- Upright front of the raised rear half of a laboratory robot's base. It closes the step between deck and plinth top, and keeps spills from the electrical parts behind.
- Datum: the arm's upright axis at the deck's top face; y to the rear, z up.
- Deck: z = 0, with a foam strip to press against behind the wall's foot.
- Plinth top: z = 93 to 102.5. Its front edge is an arc of radius 591.5 about y = 469, bulging forward. Behind y = −67 it reaches the side skins, so nothing may rise above z = 93 there.
- Side skins: inner faces 239 either side of the middle. One M4 screw comes through each at y = −47, z = 55.5.
- Removable cover on the front: two M4 screws 36 either side of the middle, z = 32.5. Behind it, a service opening of at least 50 × 35 centred on z = 60.5.
- An earth lead must be attached.
- Load: hand pressure only. 120 a year.

The wall follows the plinth top's curved edge and must fasten to flat skins at both ends, so I make it one sheet: rolled in the middle, with a 38 mm flange bent back at each end. It is 2.28 mm 5052, laser-cut, then rolled to 594 mm on its outer face. That leaves 0.2 mm to the plinth top's edge.

Between roll and bend I keep 8 mm flat, so that the sheet lies straight across the brake's die. The flanges turn through about 67° and lie against the skins.

Screws arrive from outside, and no hand can hold a nut behind the sheet. Four 5.4 mm holes therefore take clinched M4 nuts, two in the flanges and two for the cover. The opening is 56 × 40 mm with 5 mm corners, and a 4 mm hole beside it takes the earth stud. Behind y = −67 the flanges' upper edges are cut down to z = 92.5, so the plinth top passes over them.

The part in FreeCAD (millimetres):

```python
"""Plinth wall. Here z runs up from the bench, so the deck's top face lies at z = 104.5."""

import FreeCAD as App
import Part
from FreeCAD import Vector
from math import asin, copysign, cos, degrees, radians, sin

FOOT_Z = 197.5
SHEET = 1.52
THICK_SHEET = 2.28
CLINCH_HOLE = 5.4
STUD_HOLE = 4
HALF_WIDTH = 242
DECK_T = 9.53
DECK_Z = 104.5
PLINTH_Z = FOOT_Z + DECK_T
WALL_Y = -125
WALL_R = 594
WALL_FLANGE = 38
WALL_FLAT = 8
WALL_COVER_H = 80
WALL_COVER_SCREWS = (-36, 36)
SWOOSH_SCREW = (-47, 160)
WALL_EARTH_X = 78
WALL_OPENING = (56, 40)
WALL_OPENING_DROP = 42


def drilled(place, d, depth, above=0):
    """A round cutter at a place, given as (point, outward direction)."""
    point, out = place
    return Part.makeCylinder(d / 2, depth + above, point + out * above, out * -1)


def walk(path):
    """The steps of a sheet's face: (start, heading, length, radius, turn). path: start, heading, then lengths and (radius, degrees to the left)."""
    point, heading, steps = Vector(*path[0]), path[1], []
    for move in path[2:]:
        radius, turn = move if isinstance(move, tuple) else (0, 0)
        steps.append((point, heading, abs(radians(turn)) * radius if turn else move, radius, turn))
        point, heading = step_point(steps[-1], 1), heading + turn
    return steps


def step_point(step, part, left=0):
    point, heading, length, radius, turn = step
    side = lambda angle: Vector(-sin(radians(angle)), cos(radians(angle)), 0)
    if not turn:
        return point + side(heading - 90) * (length * part) + side(heading) * left
    return point + side(heading) * copysign(radius, turn) - side(heading + turn * part) * (copysign(radius, turn) - left)


def section_of(path, thickness):
    """The section of a bent or rolled sheet; its metal lies left of the path."""
    steps, edges = walk(path), []
    for left, way, parts in ((0, steps, (0, 0.5, 1)), (thickness, steps[::-1], (1, 0.5, 0))):
        for step in way:
            a, b, c = (step_point(step, part, left) for part in parts)
            edges.append(Part.Arc(a, b, c).toShape() if step[4] else Part.makeLine(a, c))
        edges.append(Part.makeLine(c, step_point(way[-1], parts[-1], thickness - left)))
    return Part.Face(Part.Wire(edges))


def sheet(path, thickness, low, high):
    return section_of(path, thickness).translated(Vector(0, 0, low)).extrude(Vector(0, 0, high - low))


def on_arc(centre, radius, angle, z):
    """A place on an upright round wall, facing outward."""
    out = Vector(cos(radians(angle)), sin(radians(angle)), 0)
    return Vector(*centre, z) + out * radius, out


def other_side(place):
    """The place that mirrors this one across the robot's middle plane."""
    return tuple(Vector(-v.x, v.y, v.z) for v in place)


def side_places(inset):
    """The right side skin's screw that comes through this wall's flange."""
    return [(Vector(HALF_WIDTH - inset, *SWOOSH_SCREW), Vector(1, 0, 0))]


def both_sides(places):
    return [*places, *map(other_side, places)]


def wall_path():
    bend, sweep = 2 * THICK_SHEET, 0.4
    for _ in range(8):  # the roll ends where the flanges come to lie against the skins
        sweep = asin((HALF_WIDTH - 2 * SHEET - bend - WALL_FLAT * cos(sweep)) / (WALL_R - bend))
    y = WALL_Y + WALL_R - (WALL_R - bend) * cos(sweep) + WALL_FLAT * sin(sweep) + WALL_FLANGE
    corner = (bend, 90 - degrees(sweep))
    return ((2 * SHEET - HALF_WIDTH, y, 0), -90, WALL_FLANGE, corner, WALL_FLAT, (WALL_R, 2 * degrees(sweep)), WALL_FLAT, corner, WALL_FLANGE)


def wall_cover_places(proud):
    return [on_arc((0, WALL_Y + WALL_R), WALL_R + proud, degrees(x / WALL_R) - 90, PLINTH_Z - WALL_COVER_H + 10) for x in WALL_COVER_SCREWS]


WALL_NUTS = [*both_sides(side_places(2 * SHEET)), *wall_cover_places(0)]
WALL_STUD = on_arc((0, WALL_Y + WALL_R), WALL_R, degrees(WALL_EARTH_X / WALL_R) - 90, PLINTH_Z - WALL_OPENING_DROP)

wall = sheet(wall_path(), THICK_SHEET, DECK_Z, PLINTH_Z)
wall = wall.cut(Part.makeBox(500, 67, PLINTH_Z - FOOT_Z + 0.5, Vector(-250, -67, FOOT_Z - 0.5)))
for place in WALL_NUTS:
    wall = wall.cut(drilled(place, CLINCH_HOLE, 3, above=0.05))

# service opening
width, height = WALL_OPENING
opening = Part.makeBox(width, 8, height, Vector(-width / 2, WALL_Y - 1, PLINTH_Z - WALL_OPENING_DROP - height / 2))
opening = opening.makeFillet(5, [e for e in opening.Edges if e.BoundBox.YLength > 7])
wall = wall.cut(opening)
wall = wall.cut(drilled(WALL_STUD, STUD_HOLE, 3, above=0.05))

result = wall
Part.show(result)
```
